- Holds a pack of rotor sheets and magnets on a motor shaft, from the rear.
- Shaft: stainless, ground to 16.00 mm, with a 4 mm wide keyway running under the collar. The steps behind are smaller, so the collar comes on from there.
- Datum: rear face of the pack. A bearing, 32 mm outside, starts 6.2 mm behind it; its outer ring stands still. The pack's length varies by a few tenths.
- A fixed bore of 32 mm surrounds the space.
- The pack weighs about 1 kg and must not shift in a transport knock of 100 g: 1 kN along the shaft. It turns at up to 1,000 rpm.
- One per motor, 5,000 a year.

A nut or ring would need a thread or groove in the shaft; a plain press fit needs neither and stops wherever the pack ends. The bore is 0.03 mm under the shaft.

On a 24 mm outside that gives 0.03/16 × 205,000/2 × (1 − 16²/24²) = 107 MPa of pressure. Over 2.9 mm of bearing length, at a friction of 0.12, the grip is about 1.9 kN, less a twelfth for the keyway. The ring's bore then sees some 280 MPa of hoop tension, too much for mild steel, so I take heat-treated 42CrMo4.

It is turned from bar and its bore ground, since a few hundredths decide the grip. At 3.5 mm thick it leaves 2.7 mm to the bearing, enough for the pack's variation. Chamfers of 0.3 mm start it on the shaft.

CAD program (build123d, mm):

```python
"""Rotor collar."""

from build123d import *

CORE_D = 16
ROTOR_COLLAR_D, ROTOR_COLLAR_T, ROTOR_COLLAR_GRIP = 24, 3.5, 0.03  # ground bore on a ground seat
ABOVE = (Align.CENTER, Align.CENTER, Align.MIN)
outside = ROTOR_COLLAR_D
inside = CORE_D - ROTOR_COLLAR_GRIP
height = ROTOR_COLLAR_T
edge = 0.3

with BuildPart() as part:
    Cylinder(outside / 2, height, align=ABOVE)
    if inside:
        Hole(inside / 2)
    if edge:
        chamfer(part.edges().filter_by(GeomType.CIRCLE), edge)

result = part.part
```
